- A folding drone's rear right rotor sits on this arm, which swings forward 100° on an upright hinge.
- Datum: the hinge axis at the lower lug's top face; x runs out along the arm.
- Upper lug: its underside is at 19.5 mm.
- Hinge cartridge, greased and pushed in from below: journal 9.6 mm across to 2.9 mm height; sliding cam with two keys, 4.1 mm wide and 9.4 mm over both, to 6.2 mm with the arm open and 7.3 mm as the cam rides over its crest; spring and clip, 7 mm across, to 16.7 mm; 3 mm pin right through.
- Stops: two blocks on the lower lug, 3.5 mm high, meet the arm's flanks about 9.5 mm from the axis, one when open and one when folded.
- Motor face: x = 87, height 25.3 mm, four M2 threads on a 12 mm circle.
- Lift 3.1 N, torque 0.05 N·m.
- Three 1.1 mm motor wires run to the body past the hinge and must not show from above.
- Parts that close the arm: a cover, glued over the wires' channel from x = 14.5 to 58 and held by a 1.7 mm screw through its tongue at x = 62.5; a rim, glued round the top of the motor's pod and over the channel from there back to x = 58; a floor under the pod, at height 8.3 mm, on two 1.7 mm screws 12.6 mm to either side of the motor's axis.
- The rotor turns clockwise, to be told by touch.
- 20,000 a year.

The hinge is upright, so everything the cartridge needs can open downward: mouth, keyways, spring room and pin hole. That gives a two-plate mould without slides. The material is PA6-GF30, which runs well on the greased steel journal and is stiff enough for 3.1 x 87 = 270 N·mm of bending.

The root fills the gap between the lugs with 0.2 mm to spare above and, at the knuckle, 0.1 mm below. Its top hides the wires, with one opening that lies under the upper lug, and it is hollow beneath. From there the arm climbs to lift the motor above the upper lug.

The thin flanks would give where the stop blocks press, so a cross wall 1.4 to 1.7 mm thick joins them 9.5 mm from the axis. A window in that wall lets the wires through, beside the knuckle.

A single pip underneath marks the clockwise rotor.

CAD program (CadQuery, mm):

```python
"""Rear arm right. The hinge axis is at x = y = 0; the brief's datum, the lower lug's top face, lies at z = 24.2."""

from math import atan2, cos, radians, sin, tan
import cadquery as cq

WALL = 1.1
REACH, KNUCKLE, RIM, SEAM = 87, 36.9, 54, 14.5
TOP = [(14.5, 43.5), (58, 52.5)]
UNDER = [(14.5, 24.5), (58, 34.5)]
ARM_W, NECK_W, NECK, BEVEL, ARM_FLOOR = 18.6, 16.6, 29, 2, 1.15
POD_D, POD_H, POD_BLEND, MOTOR_SUNK = 35, 21.5, 15, 4.5
TONGUE_SCREW = 24.5
FLOOR_SCREW_Y = 12.6
ROOT_RIB, BULKHEAD_T = (1.9, 3.4), 1.3  # y of the rib in the root, beside the wires' way
PIP_D = 1.6  # under blade and arm: one pip for a clockwise rotor, two for an anticlockwise one
STOP_X = 9.5
KNUCKLE_Z = (0.1, 19.3)
KNUCKLE_DROP = 12.7
BARREL_D = 12.4
MOUTH_D, MOUTH_Z, ROOM_D, ROOM_Z, KEYWAY_Z = 9.7, 2.9, 7.5, 17, 7.6  # in the knuckle, whose mouth turns on the journal
PIN_D = 3
CAM_KEY = (9.4, 4.1)
MOTOR_PCD = 12  # four M2
ROOT_END = SEAM + 1.2


def rect(u0, u1, v0, v1):
    return [(u0, v0), (u1, v0), (u1, v1), (u0, v1)]


def along(rows, x):
    """The value at x on the straight lines through rows of (x, value)."""
    a, b = next(((a, b) for a, b in zip(rows, rows[1:]) if x <= b[0]), rows[-2:])
    return a[1] + (b[1] - a[1]) * (x - a[0]) / (b[0] - a[0])


def inset(points, d):
    """The counter-clockwise outline moved inward by d."""
    flat = [cq.Vector(x, y, 0) for x, y in points]
    out = []
    for k, p in enumerate(flat):
        come = (p - flat[k - 1]).normalized()
        go = (flat[(k + 1) % len(flat)] - p).normalized()
        m, n = cq.Vector(-come.y, come.x, 0), cq.Vector(-go.y, go.x, 0)
        q = p + (m + n) * (d / (1 + m.dot(n)))
        out.append((q.x, q.y))
    return out


def pad(points, z0, z1, draft=0):
    """An outline extruded from z0 to z1; with draft it narrows on the way."""
    base = cq.Workplane("XY", origin=(0, 0, z0)).polyline(points).close()
    if not draft:
        return base.extrude(z1 - z0)
    end = inset(points, abs(z1 - z0) * tan(radians(draft)))
    return base.workplane(offset=z1 - z0).polyline(end).close().loft(ruled=True)


def side_pad(points):
    """An outline in x, z, extruded across the whole width."""
    return cq.Workplane("XZ").polyline(points).close().extrude(25, both=True)


def turned(profile, x=0, y=0, z=0):
    """A profile of (radius, height) revolved about the upright axis through (x, y)."""
    return cq.Workplane("XZ", origin=(x, y, z)).polyline(profile).close().revolve(360, (0, 0, 0), (0, 1, 0))


def peg(x, y, z0, z1, d, draft=0):
    """A round boss or hole, d across at z0; with draft it narrows on the way."""
    return turned([(0, z0), (d / 2, z0), (d / 2 - abs(z1 - z0) * tan(radians(draft)), z1), (0, z1)], x, y)


def pilot(x, y, z0, z1, screw=2):
    """The blind hole of a thread-forming screw, with its lead-in."""
    r, way = 0.41 * screw, 1 if z1 > z0 else -1
    return turned([(0, z0), (r + 0.25, z0), (r + 0.02, z0 + 0.3 * way), (r + 0.02 - 0.01 * abs(z1 - z0), z1), (0, z1)], x, y)


def top_line(drop=0):
    """x, z along the arm's top, over the neck and the pod."""
    rows = [(-12, TOP[0][1]), *TOP, (REACH - POD_D / 2, RIM), (REACH + 20, RIM)]
    return [(x, z - drop) for x, z in rows]


def under_line(rise=0):
    rows = [(-12, UNDER[0][1]), *UNDER, (REACH - POD_D / 2, RIM - POD_H), (REACH + 20, RIM - POD_H)]
    return [(x, z + rise) for x, z in rows]


def blend():
    """Centre of the arc from the neck's side into the pod."""
    y = NECK_W / 2 + POD_BLEND
    return REACH - ((POD_D / 2 + POD_BLEND) ** 2 - y * y) ** 0.5, y


def arm_outline(z, d):
    """The plan of knuckle, beam, neck and pod, d inside the skin."""
    (cx, cy), r, w = blend(), POD_D / 2 - d, ARM_W / 2 - d
    turn = atan2(REACH - cx, cy)

    def arc(a, s):
        return cx + (POD_BLEND + d) * sin(a), s * (cy - (POD_BLEND + d) * cos(a))

    return (
        cq.Workplane("XY", origin=(0, 0, z))
        .moveTo(0, -w)
        .lineTo(*arc(0, -1))
        .threePointArc(arc(turn / 2, -1), arc(turn, -1))
        .threePointArc((REACH + r, 0), arc(turn, 1))
        .threePointArc(arc(turn / 2, 1), arc(0, 1))
        .lineTo(0, w)
        .threePointArc((-w, 0), (0, -w))
        .close()
        .val()
    )


def arm_flanks(wall, z0=15, z1=60, draft=1):
    """The upright faces all round; they narrow downward."""
    outlines = [arm_outline(z, wall + (RIM - BEVEL - z) * tan(radians(draft))) for z in (z0, z1)]
    return cq.Workplane(obj=cq.Solid.makeLoft(outlines, True))


def arm_channel():
    """The room for the wires under the cover."""
    return (
        arm_flanks(WALL)
        .intersect(side_pad([*under_line(ARM_FLOOR), (130, 62), (-12, 62)]))
        .intersect(pad(rect(ROOT_END - 0.5, REACH - 13, -25, 25), 60, 15, 0.6))
        .cut(peg(REACH, 0, 15, 61, POD_D - 0.3, 0.7))
    )


def root_hollow():
    """The root is closed on top and open below. A rib parts it: one pocket ends at a bulkhead, the other leads the wires into the beam."""
    (y0, y1), x, end = ROOT_RIB, STOP_X, ROOT_END
    bulkhead = end - BULKHEAD_T - 0.45
    return (
        arm_flanks(1.75, draft=-0.7)
        .intersect(pad(rect(-20, end + 0.8, -25, 25), 15, 60, 0.6))
        .cut(side_pad([*top_line(BEVEL), (130, 62), (-12, 62)]))
        .cut(pad([(x, y0), (bulkhead, y0), (bulkhead, -25), (end + 5, -25), (end + 5, y1), (x, y1)], 50, 15, 0.52))
        .cut(pad(rect(STOP_X - 0.85, STOP_X + 0.85, -25, 25), 42, 15, 0.55))  # this wall bears on the stops
    )


def wire_window():
    """Through the rear arm's cross wall, wide enough for the motor's plug; it opens upward under the lug."""
    return pad(rect(STOP_X - 1.5, STOP_X + 1.5, 3.4, 6.7), 44, 28.8, 0.55)


def tongue_seat():
    """Height of the head's seat in the cover's tongue."""
    return along(top_line(), REACH - TONGUE_SCREW) - 2.4


edge, deck, floor = RIM - BEVEL, RIM - MOTOR_SUNK, RIM - POD_H
top = TOP[0][1]

arm = arm_flanks(0).intersect(side_pad([*under_line(), *reversed(top_line(BEVEL))]))
root_top = cq.Workplane(obj=cq.Solid.makeLoft([arm_outline(top - BEVEL, 0.15), arm_outline(top, 1.6)], True))
arm = arm.union(root_top.cut(pad(rect(SEAM, 130, -25, 25), 15, 60)))
arm = arm.cut(root_hollow()).cut(arm_channel())

# knuckle: barrel, mouth, the cam's keyways and the spring's room
base = KNUCKLE - KNUCKLE_DROP
r, (z0, z1), key = BARREL_D / 2, KNUCKLE_Z, CAM_KEY[1] / 2 + 0.03
arm = arm.union(peg(0, 0, base + z1 - 0.5, base + z0, BARREL_D + 0.3, 0.7))
arm = arm.union(pad(rect(r - 0.6, STOP_X, -0.65, 0.65), top - BEVEL + 0.2, UNDER[0][1] + 1.5, 0.55))
arm = arm.cut(pad([(-1.1, 6.7), (-1.8, 11), (-12, 11), (-12, -0.6), (-6.9, -0.4), (-5.4, 4.6)], 20, 34, 0.6))  # way of the wires
arm = arm.cut(wire_window())
bore = [
    (0, z0),
    (MOUTH_D / 2 + 0.3, z0),
    (MOUTH_D / 2 + 0.04, z0 + 0.25),
    (MOUTH_D / 2, MOUTH_Z),
    (ROOM_D / 2 + 0.08, MOUTH_Z + 0.6),
    (ROOM_D / 2 - 0.1, ROOM_Z),
    (0, ROOM_Z),
]
arm = arm.cut(turned(bore, z=base))
keyway = pad(rect(-r, r, -key - 0.04, key + 0.04), base + MOUTH_Z, base + KEYWAY_Z, 0.52)
arm = arm.cut(keyway.intersect(peg(0, 0, base + MOUTH_Z, base + KEYWAY_Z, MOUTH_D, 0.52)))
arm = arm.cut(peg(0, 0, base + ROOM_Z - 1, base + z1 + 0.1, PIN_D + 0.1))

# pod: the motor's deck, and the hollow under it
arm = arm.cut(peg(REACH, 0, edge + 1, deck, POD_D - 4, 1))
arm = arm.cut(pad(rect(REACH - 20, REACH - 14, -3, 3), deck, edge + 4))
arm = arm.cut(peg(REACH, 0, floor, deck - 1.6, POD_D - 2.45, 0.7))
arm = arm.cut(peg(REACH, 0, deck - 2, deck + 1, 6))
arm = arm.cut(
    cq.Workplane("XY", origin=(REACH, 0, deck - 2))
    .polarArray(MOTOR_PCD / 2, 45, 360, 4)
    .circle(2.2 / 2)
    .extrude(3)
)
for side in (1, -1):
    y = side * FLOOR_SCREW_Y
    arm = arm.union(peg(REACH, y, deck - 1, floor, 3.9, 0.55))
    arm = arm.union(pad(rect(REACH - 0.6, REACH + 0.6, *sorted((y, side * 16.6))), deck - 1, floor + 1.2, 0.55))
    arm = arm.cut(pilot(REACH, y, floor, floor + 8, 1.7))
for x in (REACH - NECK, SEAM):  # seams of the neck and the root
    groove = pad(rect(x - 0.2, x + 0.2, -12, 12), 15, along(top_line(BEVEL), x) + 0.1)
    arm = arm.cut(groove.cut(arm_flanks(0.12)))

# post for the cover's tongue
x = REACH - TONGUE_SCREW
over_floor = side_pad([*under_line(0.7), (130, 62), (-12, 62)])
arm = arm.union(peg(x, 0, 20, tongue_seat() - 1, 4.2, 0.55).intersect(over_floor))
arm = arm.cut(pilot(x, 0, tongue_seat() - 1, tongue_seat() - 8, 1.7))

# one pip, a low cone hanging from the underside
x = REACH - NECK - 8
height = along(under_line(), x)
arm = arm.union(peg(x, 0, height + 0.5, height - 0.5, PIP_D + 0.3, 10))

result = arm.mirror("XZ")
```
